- Job: closes the wire channel in the underside of a camera head's base.
- Datum: centre of the Ø6 wire hole, on the underside.
- Rebate in the base, 1.0 mm deep, with corners in order at (-4, -4), (4, -4), (4, 31), (-9, 31), (-9, 15) and (-4, 15), all rounded R2.1.
- Openings to cover: the wire hole, a channel 5 mm wide along Y, and a bay from x -7.5 to 2.5 and y 16.5 to 29.5.
- The underside is bolted flat against a support, so nothing may stand proud.
- No load. Outdoors in rain; the wires must stay dry.
- 400 a year.

The lid only has to cover the openings and carry a seal, so a flat plate is enough. I cut it by laser from 0.8 mm aluminium 6061-T6 and anodise it all over for the weather.

Its outline follows the rebate with 0.3 mm of play all round. That gap takes the silicone that holds and seals the lid. The remaining overlap is 1.2 mm round the bay and along the channel, and 0.7 mm beside the wire hole.

Resting on the ledge of a 1.0 mm rebate, the 0.8 mm plate lies 0.2 mm inside the underside. The support therefore never bears on it. The corners keep the rebate's R2.1, and the one-sided bay lets the lid drop in only one way round.

CAD program (CadQuery, mm):

```python
"""Channel lid. Z = 0 is its outer face, 0.2 mm inside the base's underside, and Z points into the base."""

import cadquery as cq

BAY_X = (-7.5, 2.5)
BAY_Y = (16.5, 29.5)
LID_T = 0.8
LID_LEDGE = 1.5
LID_PLAY = 0.3


def lid_outline(play=0.0):
    left, right, back = BAY_X[0] - LID_LEDGE + play, BAY_X[1] + LID_LEDGE - play, BAY_Y[1] + LID_LEDGE - play
    step = BAY_Y[0] - LID_LEDGE + play
    return (
        cq.Workplane("XY")
        .polyline([(-right, -right), (right, -right), (right, back), (left, back), (left, step), (-right, step)])
        .close()
    )


lid = lid_outline(LID_PLAY).extrude(LID_T).edges("|Z").fillet(2.1)

result = lid
```
